This is the cylindrical skin of one half of a silt-cutting drum, carrying two toothed flights of 4 mm stainless sheet whose feet will be cut to suit it. Distances run from the face of the fixed arm beside it: the hub inside has two lands of 133.5 mm diameter, at 12 to 22 and 90 to 110 mm, over which the skin must slide off for service, and a stainless end cone enters with a spigot of 133.7 mm from 110.5 mm up to its shoulder at 113 mm. It passes up to 88 N m from the cone to the flights and takes 750 N of push from the front, in gritty sewage. Eighty a year are needed.

Welding is the problem here: flights and cone pull a thin tube out of round, yet it must slide over lands of 133.5 mm. So the shell is turned from 304 tube with about 1 mm a side left in the bore, except at the cone's seat, welded, and only then bored to 134 mm. That leaves 0.25 mm a side over the lands.

The finished wall is 3 mm, which makes the outside 140 mm. Torque hardly loads it: 88 N m gives about 1 MPa of shear in such a tube. The thickness is there for welding and knocks.

The shell runs from 1 mm off the arm, so that it turns free, to the cone's shoulder at 113 mm. The bore's edges are chamfered, 0.6 mm at the arm's end, where the shell starts over the hub. There are no screw holes: the shell is held through the cone, and its outside stays smooth between the flights. It is polished after boring.

The model, in CadQuery:

```python
"""Drum shell."""

import cadquery as cq

DRUM_D = 140
SHELL_T = 3
SHELL_FROM = 1
SHELL_TO = 113

DRUM_R = DRUM_D / 2
SHELL_R = DRUM_D / 2 - SHELL_T

result = (
    cq.Workplane("XY")
    .workplane(offset=SHELL_FROM)
    .circle(DRUM_R)
    .circle(SHELL_R)
    .extrude(SHELL_TO - SHELL_FROM)
    .faces(">Z")
    .edges()
    .chamfer(0.3)
    .faces("<Z")
    .edges(cq.selectors.RadiusNthSelector(0))
    .chamfer(0.6)
    .faces("<Z")
    .edges(cq.selectors.RadiusNthSelector(-1))
    .chamfer(0.3)
)
```
